This is the right half of a ball launcher's head, as seen from the front; a left half closes it at x 0. From the tilt axis, y forward, and the barrel's axis: the head rolls 90° each way on a tube with a flange 58.8 mm across, from y 10.4 to 13.0, and a front end that tapers from 48.2 mm across to 47.9 mm at y 27.4, where it stops. A 4 mm wide lug on the tube's left, just ahead of the flange, limits the roll. A spring plunger, 4 × 11 mm, presses its ball into dimples, 0.6 mm deep, in the flange's front 26.2 mm to the right, with up to 14 N. Two wheels, 52 × 12 mm, turn at y 59, 45 mm above and below. This half carries the upper one's motor: 27.7 × 38 mm, 10 mm boss, two M2.5 threads 16 mm apart, face 16 mm from the joint, cooled through vents 9 mm above and below its shaft. A cover closes it 40 mm out, with screws 19.3 mm ahead of and behind the shaft. Balls measure 40.6 mm; 20,000 a year.

Split along the barrel, the head pulls sideways and closes round the tube's flange, so the roll bearing needs no further part. It is an ABS moulding with walls of about 2.3 mm. Left solid, the muzzle's ring would be 4.3 mm thick and the blocks beside its screws about 6 mm, which would sink. So a groove up to 2.8 mm wide runs round the outside, down to 2.3 mm from the bore, and stops 1.6 mm short of the screw heads' recesses. The groove alone would leave about 4.5 mm round the screws, so each block is also cored 9 mm deep from the joint, which leaves about 3.5 mm at the most. The left half's designer is asked for the same groove.

The collar's bore clears the flange by 0.2 mm and the tube's tapered end by 0.22 to 0.25 mm on the radius. Two ribs inside meet the tube's lug at 90° each way. The plunger lies in an open channel that the tube itself shuts.

A rounded case, 60 mm wide, covers both wheels. Its flat side is the motor's seat, with holes for boss and screws and two slots that let the wheel draw air through the motor. Round it stands a socket of 28.2 mm bore that ends at 40 mm, where the cover screws on.

The barrel runs on to y 99 with a 45 mm bore. Two screws close the collar and two the muzzle.

The part in FreeCAD (millimetres):

```python
"""Right head half, about the tilt axis. Forward is -y here, so the muzzle lies at y -99; +x is right, as seen from the front."""

import math
import FreeCAD as App
import Part
from FreeCAD import Vector

DRAFT = 1
RIB_DRAFT = 0.6
CLEAR, SINK = 3.2, 6  # for 2.9 tapping screws
SMALL_PILOT, SMALL_CLEAR, SMALL_SINK = 1.85, 2.4, 4.6  # for 2.2 tapping screws
SMALL_HEAD = SMALL_SINK
FLANGE_Y = -10.4
FLANGE_T = 2.6
FLANGE_R = 29.4
TUBE_R = 24
TUBE_END = -27.4
DETENT_R = 26.2
DIMPLE = 0.6
PLUNGER_D, PLUNGER_L, DETENT_D, PLUNGER_STROKE = 4, 11, 3, 0.9
DETENT_Y = FLANGE_Y - FLANGE_T - DETENT_D / 2 + DIMPLE
PLUNGER_Y = DETENT_Y + DETENT_D / 2 - PLUNGER_STROKE
HEAD_WALL, COLLAR_R, STEP_R, BARREL_R, MUZZLE_R, BORE_R = 2.3, 32, 28, 25, 26.8, 22.5
COLLAR_BACK, COLLAR_FRONT, STEP_FRONT, RING_BACK, MUZZLE_Y = -8, -27, -30, -91, -99
WHEEL_Y, WHEEL_Z, CASE_R, CASE_HALF = -59, 45, 30, 16
LUG_TOP, LUG_HALF, LUG_SCREW = 50.5, 8, (-17, 38.3)
BLOCK_TOP, BLOCK_HALF, BLOCK_SCREW = 31, 15, (-94.6, 27.2)
SOCKET_R = 16.7
SOCKET_END = 40
CAP_SCREW_R = 19.3
MOTOR_D = 27.7
MOTOR_SCREW_R = 8
VENT_R = 9


def lean(height, taper):
    """How far a side leans in over a height."""
    return abs(height) * math.tan(math.radians(taper))


def slot(a, b, r, normal=Vector(1, 0, 0)):
    """The outline of a slot with its ends' centres at a and b."""
    end = (b - a).normalize() * r
    side = normal.cross(end)
    return Part.Wire([
        Part.LineSegment(a - side, b - side).toShape(),
        Part.Arc(b - side, b + end, b + side).toShape(),
        Part.LineSegment(b + side, a + side).toShape(),
        Part.Arc(a + side, a - end, a - side).toShape(),
    ])


def drafted_slot(a, b, r, height, taper):
    """Extrudes a slot along x; its sides lean in by taper, or out if that is negative."""
    way = Vector(height, 0, 0)
    return Part.makeLoft([slot(a, b, r), slot(a + way, b + way, r - lean(height, taper))], True, True)


def posts(x, spots, d, height, taper=RIB_DRAFT):
    """Round posts from x, at (y, z) spots; they narrow by taper as they leave it."""
    way = Vector(math.copysign(1, height), 0, 0)
    if not taper:
        return [Part.makeCylinder(d / 2, abs(height), Vector(x, y, z), way) for y, z in spots]
    return [Part.makeCone(d / 2, d / 2 - lean(height, taper), abs(height), Vector(x, y, z), way) for y, z in spots]


def holes(x, spots, d, depth, taper=0):
    return posts(x, spots, d, depth, taper)


def pad(x, u, v, height, taper=RIB_DRAFT):
    """A rectangular pad, rib or pocket from x, that spans u in y and v in z."""
    (u0, u1), (v0, v1) = sorted(u), sorted(v)
    wires = []
    for h, i in ((0, 0), (height, lean(height, taper))):
        spots = [(u0 + i, v0 + i), (u1 - i, v0 + i), (u1 - i, v1 - i), (u0 + i, v1 - i), (u0 + i, v0 + i)]
        wires.append(Part.makePolygon([Vector(x + h, y, z) for y, z in spots]))
    return Part.makeLoft(wires, True, True)


def barrel(steps):
    """Half a body of revolution about the roll axis, from (radius, y) points."""
    points = [(0, steps[0][1]), *steps, (0, steps[-1][1]), (0, steps[0][1])]
    profile = Part.Face(Part.makePolygon([Vector(0, y, r) for r, y in points]))
    return profile.revolve(Vector(0, 0, 0), Vector(0, 1, 0), 180).removeSplitter()


def wheel_case(inset):
    height = CASE_HALF - inset
    case = drafted_slot(Vector(0, WHEEL_Y, -WHEEL_Z), Vector(0, WHEEL_Y, WHEEL_Z), CASE_R - inset, height, DRAFT)
    return case.makeFillet(3.5 - inset, [e for e in case.Edges if e.CenterOfMass.x > height - 0.01])


def collar_lugs(inset, root):
    """The two lugs whose screws close the collar, from root outward."""
    back, front, top = COLLAR_BACK - 0.6 - inset, STEP_FRONT - 2 + 2 * inset, LUG_TOP - inset
    height = LUG_HALF - inset
    wires = []
    for x, i in ((0, 0), (height, lean(height, DRAFT))):
        r = 14 - inset - i
        y0, y1, z0, z1 = front + i, back - i, root + i, top - i
        sides = Part.makePolygon([Vector(x, y1, z1 - r), Vector(x, y1, z0), Vector(x, y0, z0), Vector(x, y0, z1), Vector(x, y1 - r, z1)])
        k = r * (1 - math.sqrt(0.5))
        arc = Part.Arc(Vector(x, y1 - r, z1), Vector(x, y1 - k, z1 - k), Vector(x, y1, z1 - r))
        wires.append(Part.Wire([*sides.Edges, arc.toShape()]))
    lug = Part.makeLoft(wires, True, True)
    return [lug, lug.mirror(Vector(0, 0, 0), Vector(0, 0, 1))]


def head_bore():
    """Each step leans a little, for draft."""
    front = COLLAR_FRONT + HEAD_WALL
    return barrel([(FLANGE_R - 2.7, 20), (FLANGE_R - 2.7, FLANGE_Y + 0.2), (FLANGE_R + 0.2, FLANGE_Y), (FLANGE_R + 0.2, front + 0.3), (TUBE_R + 0.2, front), (TUBE_R + 0.2, TUBE_END - 0.2), (BORE_R, TUBE_END - 0.3), (BORE_R, MUZZLE_Y - 40)])


def head_pockets(inset):
    """Cores out the muzzle's block, and the lugs' roots."""
    return [
        pad(0, (RING_BACK - 2.7 + inset, WHEEL_Y), (inset - BLOCK_TOP, BLOCK_TOP - inset), BLOCK_HALF - inset, DRAFT),
        pad(0, (WHEEL_Y, COLLAR_FRONT + 0.3 - inset), (inset - LUG_SCREW[1], LUG_SCREW[1] - inset), LUG_HALF - inset, DRAFT),
    ]


def muzzle_groove():
    """Thins the muzzle's ring from outside, as far as the screws' bosses."""
    half = BLOCK_SCREW[1] - SMALL_HEAD / 2 - 1.5
    groove = pad(MUZZLE_R + 1, (MUZZLE_Y + 0.3 + HEAD_WALL, RING_BACK - 0.3 - HEAD_WALL), (-half, half), -MUZZLE_R)
    return groove.cut(barrel([(BORE_R + HEAD_WALL, RING_BACK), (BORE_R + HEAD_WALL, MUZZLE_Y)]))


def head_half(up):
    """The right half, about the tilt axis, with its motor above (1) or below (-1)."""
    motor = (WHEEL_Y, up * WHEEL_Z)
    cap_screws = [(WHEEL_Y + s * CAP_SCREW_R, up * WHEEL_Z) for s in (-1, 1)]
    body = barrel([(FLANGE_R - 3.5, COLLAR_BACK + 0.1), (COLLAR_R, COLLAR_BACK - 0.3), (COLLAR_R, COLLAR_FRONT + 0.3), (STEP_R, COLLAR_FRONT), (STEP_R, STEP_FRONT + 0.2), (BARREL_R, STEP_FRONT), (BARREL_R, RING_BACK), (MUZZLE_R, RING_BACK - 0.3), (MUZZLE_R, MUZZLE_Y + 0.8), (MUZZLE_R - 0.5, MUZZLE_Y + 0.25), (BORE_R - 0.5, MUZZLE_Y)])
    cap_ends = [Vector(SOCKET_END, y, z) for y, z in cap_screws]
    for solid in [
        wheel_case(0),
        *collar_lugs(0, TUBE_R),
        pad(0, (MUZZLE_Y + 0.4, WHEEL_Y - CASE_R + 1), (-BLOCK_TOP, BLOCK_TOP), BLOCK_HALF, DRAFT),
        *posts(SOCKET_END, [motor], 2 * SOCKET_R, CASE_HALF - SOCKET_END - 0.5, -DRAFT),
        drafted_slot(*cap_ends, 5.2 / 2, CASE_HALF - SOCKET_END - 0.5, -RIB_DRAFT),
    ]:
        body = body.fuse(solid).removeSplitter()

    vents = []  # the wheel draws air through the motor
    for z in (-VENT_R, VENT_R):
        centre, reach = Vector(CASE_HALF, WHEEL_Y, up * WHEEL_Z + z), Vector(0, (8 - 3.4) / 2, 0)
        vents.append(Part.Face(slot(centre - reach, centre + reach, 3.4 / 2)).extrude(Vector(-HEAD_WALL, 0, 0)))
    for tool in [
        *holes(CASE_HALF, [motor], MOTOR_D + 0.5, SOCKET_END - CASE_HALF, -DRAFT),
        head_bore(),
        wheel_case(HEAD_WALL),
        *collar_lugs(HEAD_WALL, COLLAR_R),
        *head_pockets(HEAD_WALL),
        muzzle_groove(),
        *holes(CASE_HALF, [motor], 10.1, -HEAD_WALL),  # the 385 motor's front boss and screws
        *holes(CASE_HALF, [(WHEEL_Y + s * MOTOR_SCREW_R, up * WHEEL_Z) for s in (-1, 1)], 2.7, -HEAD_WALL),
        *vents,
        *holes(SOCKET_END, cap_screws, SMALL_PILOT, -10, RIB_DRAFT),
        *holes(SOCKET_END - 10, cap_screws, 2.2, CASE_HALF - SOCKET_END + 10 - HEAD_WALL, -RIB_DRAFT),
    ]:
        body = body.cut(tool)
    return body.removeSplitter()


LUG_SCREWS = [(LUG_SCREW[0], s * LUG_SCREW[1]) for s in (1, -1)]
BLOCK_SCREWS = [(BLOCK_SCREW[0], s * BLOCK_SCREW[1]) for s in (1, -1)]

stops = [pad(2.05, (FLANGE_Y - FLANGE_T - 3, FLANGE_Y - FLANGE_T - 0.8), (s * (TUBE_R + 0.7), s * COLLAR_R), 20, -RIB_DRAFT) for s in (1, -1)]  # roll stops
channel = pad(TUBE_R + 0.4, (COLLAR_FRONT + 1, PLUNGER_Y - 0.1), (-3.7, 3.7), 8, -RIB_DRAFT)  # the plunger lies in this channel, and the tube shuts it in
plunger = slot(Vector(DETENT_R - 4, PLUNGER_Y, 0), Vector(DETENT_R, PLUNGER_Y, 0), PLUNGER_D / 2, Vector(0, 1, 0))
channel = channel.cut(Part.Face(plunger).extrude(Vector(0, -PLUNGER_L, 0)))
limit = barrel([(COLLAR_R - 1, 0), (COLLAR_R - 1, COLLAR_FRONT)])

p = head_half(1)
for solid in [*stops, channel]:
    p = p.fuse(solid.common(limit))
for solid in posts(0, LUG_SCREWS, 8.2, LUG_HALF - 1, -RIB_DRAFT):
    p = p.fuse(solid)
p = p.removeSplitter()
for tool in [
    *holes(0, LUG_SCREWS, 5.8, 1.2),
    *holes(LUG_HALF, LUG_SCREWS, SINK - 0.2, -2.2),
    *holes(0, LUG_SCREWS, CLEAR, LUG_HALF),
    *holes(BLOCK_HALF - 3, BLOCK_SCREWS, SMALL_HEAD, 3, -RIB_DRAFT),
    *holes(0, BLOCK_SCREWS, SMALL_CLEAR, BLOCK_HALF, -RIB_DRAFT),
]:
    p = p.cut(tool)
for s in (1, -1):
    p = p.cut(pad(0, (BLOCK_SCREW[0] - 1.7, BLOCK_SCREW[0] + 1.7), (s * (BORE_R + HEAD_WALL), s * (BLOCK_TOP - HEAD_WALL)), BLOCK_HALF - 6, RIB_DRAFT))  # cores the muzzle screws' bosses from the joint

result = p.removeSplitter()
Part.show(result)
```
